- What it does: forms the four walls of a drone's power box, around bus bars, fuses, a contactor and two converters that hang from the lid.
- Lid above and floor below are flat plates, each held by four M5 screws on 236 × 160 mm. Foam seals 254 × 178 mm outside lie between.
- The contents need 240 × 165 mm in plan, apart from the screw corners, and at least 120 mm of depth for devices and lead loops.
- Another deck lies below: the walls may be at most 140 mm high.
- The box hangs in the open in rain and ash, in air up to 45 °C, and sheds some converter heat.
- No leads pass through the walls.
- Make 300 a year.

No lead crosses the walls and both ends are flat plates, so the section is the same all the way down. That makes it an extrusion: 6063-T6, cut to 132 mm, tumbled and painted.

The wall is 3.2 mm on a 254 × 178 mm outline and leaves 247.6 × 171.6 mm inside. Ribs 6 mm wide stand 3 mm proud every 20 mm, twelve along each long wall and eight along each short one. They add cooling surface and stiffen the flat walls at no extra operation.

Four round ports in the corners, at 236 × 160 mm, run the full height with a 4.2 mm bore. That is the core size for M5, so they are only tapped, 14 mm deep from each end. Lid and floor then need no welded bosses or loose nuts, and no screw breaks through a side wall.

The part in build123d (millimetres):

```python
"""Ribbed housing."""

from functools import cache
from build123d import *

BOX_WIDE = 254
BOX_LONG = 178
BOX_HIGH = 132
BOX_WALL = 3.2
BOX_RIB = 3
BOX_RIB_PITCH = 20
BOX_PORTS = (236, 160)
Z = Vector(0, 0, 1)
SIDES = (1, -1)


def grid(wide, high):
    return [(a * wide / 2, b * high / 2) for a in SIDES for b in SIDES]


def hole(at, along, d, deep):
    add(Solid.make_cylinder(d / 2, deep, Plane(Vector(at), z_dir=Vector(along))), mode=Mode.SUBTRACT)


def housing_section():
    with BuildSketch() as section:
        RectangleRounded(BOX_WIDE, BOX_LONG, 9)
        with GridLocations(BOX_RIB_PITCH, 0, 12, 1):
            Rectangle(6, BOX_LONG + 2 * BOX_RIB)
        with GridLocations(0, BOX_RIB_PITCH, 1, 8):
            Rectangle(BOX_WIDE + 2 * BOX_RIB, 6)
        RectangleRounded(BOX_WIDE - 2 * BOX_WALL, BOX_LONG - 2 * BOX_WALL, 5.8, mode=Mode.SUBTRACT)
        with Locations(*grid(*BOX_PORTS)):
            Circle(6.5)
            Circle(2.1, mode=Mode.SUBTRACT)
    return section.sketch


@cache
def make_ribbed_housing():
    with BuildPart() as housing:
        extrude(housing_section(), BOX_HIGH)
        for x, y in grid(*BOX_PORTS):
            hole((x, y, 0), Z, 5, 14)
            hole((x, y, BOX_HIGH), -Z, 5, 14)
    return housing.part


result = make_ribbed_housing()
```
